The lower half of a drone's removable battery case, 200,000 a year, pushed in and pulled out by hand from the tail. From the front end and the underside of the case: a permanent lid meets it 8.7 mm up and carries the latch, which a thumb presses down at the tail; the case slides on rails between guides that narrow from 28.5 to 28.2 mm, measured 2.5 mm up, and the drone's tail, 36 mm wide, ends 73 mm back; the floor on which the drone stands is 5.5 mm below. Inside go a soft cell of 25 × 60 × 10 mm, taped to the floor, with a 1.5 mm board on the upper half of its front end, and a charging board of 25.6 × 13 × 0.8 mm, centred 7.7 mm back with its underside 4.5 mm up; its power and micro-USB sockets face forward, centred 0 and 7.8 mm right of the middle, seen from the front.

The cell is soft, so the case has to take every push and pull. It is an ABS tray with 1 mm walls, 28.2 mm wide at its rim and 79 mm long. The lid is ABS too, so the two can be welded ultrasonically, and the tray needs only a plain rim for that.

The front of the floor slopes up at 30°, which lifts the case onto the rails if it enters low. Side ribs hold the charging board at its height. A cross wall behind that board rises to its top face and keeps the cell's body from pushing forward into it. The cell's own board lies 0.7 mm above the top of this wall, so the tape has to hold that back. Both sockets look out through notches open at the rim, so the board drops in from above.

At the tail the tray widens to 36 mm, level with the drone's sides. Small ribs there give the fingers a hold, and a lip below gives a fingertip 1.6 mm to hook. The tail's underside is 1 mm lower than the rest of the case, so the lip ends 2.6 mm under the case, still 2.9 mm clear of the floor.

CAD program (build123d, mm):

```python
"""Battery tray. Nose toward -y; the origin lies on the floor under the drone, 19 mm behind the case's front end and 5.5 mm below its underside."""

import math
from build123d import *

SIDES = (1, -1)
DRAFT = 1
WALL = 1.0
RIB = 1.0
PARTING_REAR_Z = 21.4
THIN_BOARD_T = 0.8
BELLY_Z = 4
TUB = [(15.6, BELLY_Z, 2), (18, 7, 2), (18.5, 36)]  # right half of the section of the drone's lower shell
PACK_W, PACK_Y, PACK_Z, PACK_SPLIT = 28.2, (-19, 60), (5.5, 18.5), 14.2
PACK_RAMP, PACK_NOSE_H = 30, (1.2, 2.9)  # the slope of every lead-in, and how much it takes off the pack's nose below and above
GRIP_RIB_Y, GRIP_RIB_H, GRIP_LIP_W, GRIP_LIP_H = (56, 58.2), 0.8, 16, 1.6
PACK_CAP_Y = 54.2
CHARGER_L = 13
CHARGER_Y = -11.3
CHARGER_Z = 10
USB_X, USB_W = 7.8, 8.4
CONTACT_W = 7.6
LATCH_TOP = PARTING_REAR_Z - 0.2


def tan(degrees):
    return math.tan(math.radians(degrees))


def polar(length, degrees, start=(0, 0)):
    return start[0] + length * math.cos(math.radians(degrees)), start[1] + length * math.sin(math.radians(degrees))


def spot(u, v, w, axis):
    """The point u, v across an axis and w along it."""
    return Vector(*{"x": (w, u, v), "y": (u, w, v), "z": (u, v, w)}[axis])


def on_side(corners, side):
    return [(side * c[0], *c[1:]) for c in corners]


def oblong(u0, u1, v0, v1, radius=0):
    return [(u0, v0, radius), (u1, v0, radius), (u1, v1, radius), (u0, v1, radius)]


def centred(u, v, width, height, radius=0):
    return oblong(u - width / 2, u + width / 2, v - height / 2, v + height / 2, radius)


def inset(corners, by):
    """The outline moved inward; rounded corners keep their centres."""
    points = [Vector(*c[:2]) for c in corners]
    turn = math.copysign(1, sum(a.cross(b).Z for a, b in zip(points, points[1:] + points[:1])))
    moved = []
    for k, corner in enumerate(corners):
        a, b = (points[k] - points[k - 1]).normalized(), (points[(k + 1) % len(points)] - points[k]).normalized()
        point = points[k] + Vector(-a.Y - b.Y, a.X + b.X) * (turn * by / (1 + a.dot(b)))
        radius = corner[2] if len(corner) > 2 else 0
        moved.append((point.X, point.Y, max(radius - math.copysign(1, a.cross(b).Z * turn) * by, 0.2) if radius else 0))
    return moved


def contour(corners, w, axis="z"):
    """A closed wire of lines and arcs through corners (u, v, radius), at w along the axis."""
    points, count = [Vector(*c[:2]) for c in corners], len(corners)
    legs = [((points[k - 1] - p).normalized(), (points[(k + 1) % count] - p).normalized()) for k, p in enumerate(points)]
    halves = [math.radians(a.get_angle(b)) / 2 for a, b in legs]
    reach = [c[2] / math.tan(h) if len(c) > 2 else 0 for c, h in zip(corners, halves)]
    room = [min(1, 0.98 * (points[k] - points[k - 1]).length / max(reach[k] + reach[k - 1], 1e-9)) for k in range(count)]
    bends = []
    for k, (p, (a, b), half) in enumerate(zip(points, legs, halves)):
        t = reach[k] * min(room[k], room[(k + 1) % count])
        bend = (p + a * t, p + (a + b).normalized() * (t * (1 - math.sin(half)) / math.cos(half)), p + b * t) if t else (p,)
        bends.append([spot(q.X, q.Y, w, axis) for q in bend])
    edges = []
    for bend, following in zip(bends, bends[1:] + bends[:1]):
        if len(bend) == 3:
            edges.append(Edge.make_three_point_arc(*bend))
        edges.append(Edge.make_line(bend[-1], following[0]))
    return Wire(edges)


def prism(corners, start, end, draft=0, axis="z"):
    """An outline drawn from start to end along an axis; it narrows by the draft on the way, or widens if that is negative."""
    sketch, length = Face(contour(corners, start, axis)), abs(end - start)
    with BuildPart() as body:
        if draft:
            loft([sketch, Face(contour(inset(corners, length * tan(draft)), end, axis))], ruled=True)
        else:
            extrude(sketch, amount=length, dir=spot(0, 0, end - start, axis).normalized())
    return body.solid()


def across(corners, half=40):
    """A side outline (y, z) drawn right across the body."""
    return prism(corners, -half, half, axis="x")


def cross_rib(side, x0, x1, y, start, end, draft):
    return prism(on_side(oblong(x0, x1, y - RIB / 2, y + RIB / 2), side), start, end, draft)


def pack_form(end, wall=0):
    """The battery case from its split to its bottom or top: a sleeve with a ramped nose, and a grip at the tail."""
    way = math.copysign(1, end - PACK_SPLIT)
    grip_end, nose = (LATCH_TOP, end - PACK_NOSE_H[1]) if way > 0 else (BELLY_Z + 0.5, end + PACK_NOSE_H[0])
    ramp = [polar(length, way * PACK_RAMP, (PACK_Y[0], nose)) for length in (-3, 12)]
    side_view = [(ramp[0][0], PACK_SPLIT - 6 * way), *ramp, (PACK_Y[1] + 3, ramp[1][1]), (PACK_Y[1] + 3, PACK_SPLIT - 6 * way)]
    sleeve = prism(inset(oblong(-PACK_W / 2, PACK_W / 2, PACK_Y[0], PACK_Y[1] - 0.3, 1.5), wall), PACK_SPLIT, end - way * wall, DRAFT) & across(inset(side_view, wall))
    return sleeve + prism(inset(oblong(-TUB[1][0], TUB[1][0], PACK_CAP_Y, PACK_Y[1], 1.5), wall), PACK_SPLIT, grip_end - way * wall, DRAFT)


def grip_ribs(end):
    return [prism(centred(side * TUB[1][0], y, 2 * GRIP_RIB_H, RIB + 0.1, 0.4), PACK_SPLIT, end, DRAFT) for side in SIDES for y in GRIP_RIB_Y]


def pack_notches():
    """Mouths of the power socket and the micro-USB socket, side by side."""
    top = CHARGER_Z + THIN_BOARD_T
    return [prism(centred(0.4, PACK_Y[0], CONTACT_W + 1, 2.6), top, PACK_SPLIT + 1, -DRAFT), prism(centred(USB_X, PACK_Y[0], USB_W, 2.6), top - 0.3, PACK_SPLIT + 1, -DRAFT)]


floor, inner = PACK_Z[0] + WALL, PACK_W / 2 - WALL
with BuildPart() as tray:
    add([pack_form(PACK_Z[0]), *grip_ribs(PACK_Z[0] + 1)])
    add(prism(centred(0, GRIP_RIB_Y[1], GRIP_LIP_W, RIB + 0.2, 0.4), BELLY_Z + 1, BELLY_Z + 0.5 - GRIP_LIP_H, DRAFT))  # a finger hooks this lip while the thumb presses the latch
    add(pack_form(PACK_Z[0], WALL), mode=Mode.SUBTRACT)
    for side in SIDES:
        add([cross_rib(side, inner - 1.6, inner + 0.3, CHARGER_Y + y, CHARGER_Z, floor - 0.2, -DRAFT) for y in (-4.5, 4.5)])
    add(prism(centred(0, CHARGER_Y + CHARGER_L / 2 + 0.6, PACK_W - 1.4, RIB), CHARGER_Z + THIN_BOARD_T, floor - 0.2, -DRAFT))
    add(pack_notches(), mode=Mode.SUBTRACT)

result = tray.part
```
